Enamelled wire fills the four slots of a small 120 V motor. Something has to close each slot's mouth after winding, so that no turn touches the iron or drops towards the rotor.

- The stack is 30.5 mm long, with a 3 mm insulator on each end that has the same slot outline.
- The mouth is 4.5 mm wide in the iron. An insulating liner, 0.25 mm thick and 36.5 mm long, covers the slot's walls, and its two edges end 3 mm apart at the mouth.
- On either side of the mouth the liner lies on a flat face at least 11 mm wide. The two faces make an angle of 154°.
- It goes in endwise, between liner and wire, and is varnished with the winding.
- Wire and iron may reach 130 °C.
- 12,000 a year, four to a motor.

Closing the mouth takes a strip that insulates and is thin enough to leave the slot to the copper. I use polyester film, cut flat and creased hot over a form.

The section is a shallow V of 154°, the angle between the two liner faces, so both wings lie flat and the wire presses them down. Each wing is 7 mm wide. About 1.6 mm of that spans half the gap between the liner's edges, and the other 5.4 mm laps the liner. Current would have to creep round that lap to reach the iron.

The film is 0.35 mm thick, against 0.25 mm for the liner. The liner has iron behind it, while this strip bridges the mouth on its own, and bending stiffness grows with the cube of thickness: (0.35 / 0.25)³ = 2.7 times.

It is 36.5 mm long, as the liner is, so it covers the stack and both 3 mm insulators.

CAD program (OpenSCAD, mm):

```openscad
// Slot wedge.

$fn = 96;

STACK = 30.5;
NECK = 15;
POLE_TIP = [20, 17.9];
SLOT_MOUTH = 3;
HALF_SLOT = [POLE_TIP, [26.5, NECK / 2], [32.7, NECK / 2]];
SADDLE = 3;
LINER_T = 0.25;
LINER_L = STACK + 2 * SADDLE;
WEDGE_T = 0.35;
WEDGE_WING = 7;

function unit(v) = v / norm(v);
function swap(p) = [p.y, p.x];

// Points of an arc about centre, from angle a0 to a1.
function arc(centre, r, a0, a1, steps = 16) =
    [for (i = [0:steps])
        let (a = a0 + (a1 - a0) * i / steps)
        centre + r * [cos(a), sin(a)]];

// A shallow V over the slot's mouth that laps both ends of the liner.
module wedge_section() {
    shoe = unit(HALF_SLOT[1] - POLE_TIP);
    normal = [-shoe.y, shoe.x];
    tip = POLE_TIP + normal * LINER_T;
    ridge = tip - shoe * (tip.x - tip.y) / (shoe.x - shoe.y);
    wing = ridge + shoe * WEDGE_WING;
    outer_wing = wing + normal * WEDGE_T;

    // The bend at the ridge is symmetric about the line x = y.
    lean = atan2(normal.y, normal.x);
    centre = ridge - SLOT_MOUTH / cos(45 - lean) * [cos(45), sin(45)];

    polygon(concat(
        [wing],
        arc(centre, SLOT_MOUTH, lean, 90 - lean),
        [swap(wing), swap(outer_wing)],
        arc(centre, SLOT_MOUTH + WEDGE_T, 90 - lean, lean),
        [outer_wing]
    ));
}

linear_extrude(height = LINER_L, center = true)
    wedge_section();
```
